On a sewer crawler's back, this housing keeps the camera lift's drive dry to 8 m; 200 a year. Positions are back and up from the middle axle and the flat underside. A 12 mm arm shaft with a 39 mm worm wheel and a 26 × 7 potentiometer crosses at 63, 32.5, in 21 × 5 bearings and 22 × 7 seals, between arms 64 apart; bearing blocks 34 wide hang at 39.5 and 86.5, and a motor mount at 26, from a face 19.5 up, and the worm thrusts 1.6 kN. Outside are M6 arm pivots at 15, 9, 58 apart; M5 spring feet at −27.5, 16, 50 apart; a forward M16 gland at −10, 50.5; an M8 valve and an M10 plug. A base plate 58 wide, from −217 to 144, with M3 screws and two 3 mm dowels, closes it over a 34 × 120 board and a 22 × 84 motor. Worm and motor lie 7.4 up, so motor and blocks reach 3.6 below the underside, into a trough in the plate, 36 wide and 4 deep from −67 to 107; through it the valve's gas also passes under the rear rib. A connector elbow takes four M3 in front, and its lead comes up through the plate at −203.

The worm, its motor and the wheel go in from below, so the housing is one milled block of 6061-T6 with a single joint, the flat underside. No lid on top means no second joint to seal.

Height follows the contents. Over board and motor the hood is 39 mm high with a room 32 deep. Over the worm wheel, whose top is at 52, it rises to a 57.5 tower. The pocket there is 53.5 deep and leaves a 4 mm roof. A narrow block for the gland stands 64 high.

The shaft's bearing bore runs straight through both walls in one pass, so the seats are in line. Bosses of 30 mm reach 31.5 out from the centre, to just inside the arms, and give each bearing and seal its depth.

The 1.6 kN thrust would load the blocks' M3 screws sideways. Ribs beside the blocks, 0.05 mm off them, take it instead. The second base dowel has a short slot, so scatter between the holes does no harm.

The part in build123d (millimetres):

```python
"""Lift housing."""

from math import radians, tan
from build123d import *

X, Y, Z = Vector(1, 0, 0), Vector(0, 1, 0), Vector(0, 0, 1)
SIDES = (-1, 1)  # right, left
CUT = Mode.SUBTRACT
UP, DOWN = (Align.CENTER, Align.CENTER, Align.MIN), (Align.CENTER, Align.CENTER, Align.MAX)
PITCH = {2: 0.4, 2.5: 0.45, 3: 0.5, 4: 0.7, 5: 0.8, 6: 1, 8: 1.25, 10: 1.5, 12: 1.5, 16: 1.5, 18: 1, 28: 1, 30: 1.5, 33: 0.5}  # ISO metric
BEARING = {"6002": (15, 32, 9), "6703": (17, 23, 4), "6800": (10, 19, 5), "6801": (12, 21, 5), "6802": (15, 24, 5), "6803": (17, 26, 5), "6900": (10, 22, 6)}
HOUSING = {name: d - 0.01 for name, (_, d, _) in BEARING.items()}  # bored M7
SEAL_SEAT = 7.3
LEAD_IN = 0.4
PLAY = 0.05
DOWEL_SLOT = 1.5  # longer than its dowel is thick
ELBOW_TAP = 6.4
POST_TAP = 10.2
SPRING_POST_TAP = 7.5
BASE_W = 58
BASE_FRONT = -217
BASE_REAR = 144
FLANGE_H, HOOD_W, HOOD_SIDE, HOOD_H, HOOD_SLOPE = 9.5, 50, 33.5, 39, 22
TOWER_H, TOWER_FRONT, TOWER_EDGE, TOWER_STEP, TOWER_STEP_H, TOWER_NOTCH = 57.5, 44, 7, 7, 28, (97, 22)
GLAND_BLOCK_W, GLAND_BLOCK_Y, GLAND_BLOCK_H, GLAND_Z, GLAND_SHAFT_Y = 31, (-10, 14), 64, 50.5, 4.5
HOOD_PLUG_Y, LIFT_VALVE_AT, LIFT_BOSS_D, LIFT_BOSS_X = -142, (116, 36.5), 30, 31.5
ROOM_W = 37
WAIST_W = 26
ROOM_Y = (-198, 132)
WAIST_Y = (-42, 21)
ROOM_H = 32
LEDGE_H = 19.5
BASE_SCREW_X, BASE_SCREW_Y = 25, (-205, -150, -95, -45, 40, 90, 135)
ELBOW_SCREW_X = (5.8, 17.4)
ELBOW_SCREW_Z = 5
DUCT_Y = -203
DUCT_D = 8
DUCT_ROOM_W = 14
SHAFT_AT, FRONT_PIVOT_AT, SPRING_FOOT_AT = (63, 32.5), (15, 9), (-27.5, 16)  # y, z on the lift housing
POST_STUD = 6
SHAFT_SEAL_D = 22
WORM_SPAN = 40
BLOCK_T = 7
BLOCK_SCREW_X = 13.5
LIFT_MOTOR_Y = 23
MOUNT_T = 6
THRUST_RIB = 6


def at(point, normal=Z, along=None):
    """A place whose z points out of the face."""
    return Plane(origin=point, z_dir=normal, x_dir=along).location


def front_plane(y):
    """Sketch plane with x across and z up, facing forward."""
    return Plane.XZ.offset(-y)


BASE_SCREWS = [at((s * BASE_SCREW_X, y, 0), -Z) for s in SIDES for y in BASE_SCREW_Y]
ELBOW_SCREW_XS = [s * x for s in SIDES for x in ELBOW_SCREW_X]
BLOCK_Y = [SHAFT_AT[0] + s * (WORM_SPAN + BLOCK_T) / 2 for s in SIDES] + [LIFT_MOTOR_Y + MOUNT_T / 2]


def drill(places, d, depth):
    with Locations(*places):
        Cylinder(d / 2, depth, align=DOWN, mode=CUT)


def tap(places, m, depth):
    """A blind thread, with the tap drill's run-out under it."""
    drill(places, m, depth)
    drill(places, round(m - PITCH[m], 2), depth + 2 * PITCH[m])


def lead_in(places, d, size=LEAD_IN):
    with Locations(*places):
        Cone(d / 2, d / 2 + size, size, align=DOWN, mode=CUT)


def seat(places, d, depth):
    drill(places, d, depth)
    lead_in(places, d)


def outline(points, plane=Plane.XY, radius=0):
    with BuildSketch(plane) as sketch:
        with BuildLine():
            Polyline(*points, close=True)
        make_face()
        if radius:
            fillet(sketch.vertices(), radius)
    return sketch.sketch


def rounded_box(w, y0, y1, r):
    with BuildSketch() as sketch:
        with Locations((0, (y0 + y1) / 2)):
            RectangleRounded(w, y1 - y0, r)
    return sketch.sketch


def pocket(sketch, places, depth):
    for place in places:
        extrude(sketch.moved(place), amount=depth, dir=-Plane(place).z_dir, mode=CUT)


def stopped_bevel(end, height, slope, length):
    """What a chamfer mill cuts along x, from the place where its tip stops."""
    r = height / tan(radians(slope))
    extrude(outline([(0, 0), (r, height), (-r, height)], Plane.YZ).moved(end), amount=length, dir=Plane(end).x_dir, mode=CUT)
    with Locations(end):
        Cone(0, r, height, align=UP, mode=CUT)


def dowel_holes(round_one, long_one, d, depth):
    """A reamed hole, and a short slot along x for the second dowel, which takes up the scatter in their distance."""
    drill([round_one], d, depth)
    with BuildSketch() as slot:
        SlotOverall(d + DOWEL_SLOT, d)
    pocket(slot.sketch, [long_one], depth)


def base_outline():
    w, c = BASE_W / 2, 1.5
    return outline([(-w, BASE_FRONT + c), (c - w, BASE_FRONT), (w - c, BASE_FRONT), (w, BASE_FRONT + c), (w, BASE_REAR), (-w, BASE_REAR)])


BASE_DOWELS, BASE_DOWEL_SEAT = [(-BASE_SCREW_X, -178), (BASE_SCREW_X, 112)], 5.5

w, hood, slope = BASE_W / 2, HOOD_W / 2, tan(radians(HOOD_SLOPE))
brow = BASE_FRONT + (HOOD_SIDE - FLANGE_H) * slope
toe = FRONT_PIVOT_AT[0] - 11
with BuildPart() as housing:
    extrude(outline([(BASE_FRONT, 0), (BASE_FRONT, FLANGE_H), (brow, HOOD_SIDE), (brow + (HOOD_H - HOOD_SIDE) / slope, HOOD_H), (TOWER_FRONT, HOOD_H), (TOWER_FRONT, 0)], Plane.YZ), amount=hood, both=True)
    tower = [(toe, 0), (toe, TOWER_H - TOWER_FRONT + toe), (TOWER_FRONT, TOWER_H), (BASE_REAR - TOWER_STEP - TOWER_EDGE, TOWER_H), (BASE_REAR - TOWER_STEP, TOWER_H - TOWER_EDGE),
             (BASE_REAR - TOWER_STEP, TOWER_STEP_H), (BASE_REAR, TOWER_STEP_H), (BASE_REAR, 0)]
    for s in SIDES:
        stopped_bevel(at((s * hood, GLAND_BLOCK_Y[0] - 11, HOOD_SIDE), Z, -Y), HOOD_H - HOOD_SIDE, 30, -BASE_FRONT)
    extrude(outline(tower, Plane.YZ), amount=w, both=True)
    extrude(base_outline(), amount=FLANGE_H, dir=Z)
    for s in SIDES:
        extrude(outline([(s * w, TOWER_H - TOWER_EDGE), (s * w, TOWER_H), (s * (w - TOWER_EDGE), TOWER_H)], front_plane(toe)), amount=BASE_REAR - toe, dir=Y, mode=CUT)
        stopped_bevel(at((s * (w - 1.5), toe - 6, FLANGE_H), X * s, -Y), 1.5, 45, toe - BASE_FRONT)
        with BuildSketch(Plane.YZ.offset(s * hood)) as notch:
            with Locations(TOWER_NOTCH):
                RectangleRounded(TOWER_NOTCH[0], 2 * TOWER_H, 4.5, align=(Align.MAX, Align.MIN))
            with Locations(SHAFT_AT):
                Circle(LIFT_BOSS_D / 2, mode=CUT)
            fillet([v for v in notch.vertices() if abs(v.X - SHAFT_AT[0]) < LIFT_BOSS_D / 2 and v.Y < SHAFT_AT[1]], 1.6)
        extrude(amount=w - hood, dir=X * s, mode=CUT)
    with Locations((0, GLAND_BLOCK_Y[0], HOOD_SIDE)):
        Box(GLAND_BLOCK_W, GLAND_BLOCK_Y[1] - GLAND_BLOCK_Y[0], GLAND_BLOCK_H - HOOD_SIDE, align=(Align.CENTER, Align.MIN, Align.MIN))
    with Locations(at((0, *SHAFT_AT), X)):
        Cylinder(LIFT_BOSS_D / 2, 2 * LIFT_BOSS_X)
    under = [at((0, 0, 0), -Z, -X)]
    pocket(rounded_box(ROOM_W, ROOM_Y[0], WAIST_Y[0], 7), under, ROOM_H)
    pocket(rounded_box(WAIST_W, WAIST_Y[0] - 14, WAIST_Y[1] + 14, 7), under, LEDGE_H)
    pocket(rounded_box(WAIST_W, WAIST_Y[0] - 14, GLAND_BLOCK_Y[1] - 2, 7), under, ROOM_H)
    front, rear = (SHAFT_AT[0] + s * (WORM_SPAN / 2 + BLOCK_T + PLAY) for s in SIDES)  # ribs here take the worm's thrust from its blocks
    pocket(rounded_box(ROOM_W, WAIST_Y[1], front - THRUST_RIB, 3.5), under, LEDGE_H)
    pocket(rounded_box(ROOM_W, front, rear, 3.5), under, LEDGE_H)
    pocket(rounded_box(ROOM_W - 2, SHAFT_AT[0] - WORM_SPAN / 2, SHAFT_AT[0] + WORM_SPAN / 2, 7), under, TOWER_H - 4)
    pocket(rounded_box(ROOM_W - 2, rear + THRUST_RIB, ROOM_Y[1] - 2, 7), under, TOWER_H - 6)
    pocket(rounded_box(16, WAIST_Y[0], SHAFT_AT[0], 7), under, ROOM_H)  # the potentiometer's lead
    pocket(rounded_box(DUCT_ROOM_W, DUCT_Y - DUCT_D / 2, ROOM_Y[0] + 7, 4.5), under, 15)
    drill([at((0, GLAND_SHAFT_Y, 0), -Z)], 12, GLAND_Z + 6)
    tap([at((0, GLAND_BLOCK_Y[0], GLAND_Z), -Y)], 16, 8)
    drill([at((0, GLAND_BLOCK_Y[0], GLAND_Z), -Y)], 14.5, GLAND_SHAFT_Y - GLAND_BLOCK_Y[0])
    drill([Pos(0, HOOD_PLUG_Y, HOOD_H)], 10, HOOD_H - ROOM_H)
    drill([at((-w, *LIFT_VALVE_AT), -X)], 8, w - ROOM_W / 2 + 1)
    drill([at((LIFT_BOSS_X, *SHAFT_AT), X)], HOUSING["6801"], 2 * LIFT_BOSS_X)
    seat([at((s * LIFT_BOSS_X, *SHAFT_AT), X * s) for s in SIDES], SHAFT_SEAL_D, SEAL_SEAT)
    tap([at((s * w, *FRONT_PIVOT_AT), X * s) for s in SIDES], POST_STUD, POST_TAP)
    tap([at((s * hood, *SPRING_FOOT_AT), X * s) for s in SIDES], 5, SPRING_POST_TAP)
    tap(BASE_SCREWS, 3, 5.4)
    dowel_holes(*[at((x, y, 0), -Z, Vector(BASE_DOWELS[1]) - Vector(BASE_DOWELS[0])) for x, y in BASE_DOWELS], 3, BASE_DOWEL_SEAT)
    tap([at((s * BLOCK_SCREW_X, y, LEDGE_H), -Z) for s in SIDES for y in BLOCK_Y], 3, 7.9)
    tap([at((x, BASE_FRONT, ELBOW_SCREW_Z), -Y) for x in ELBOW_SCREW_XS], 3, ELBOW_TAP)

result = housing.part
```
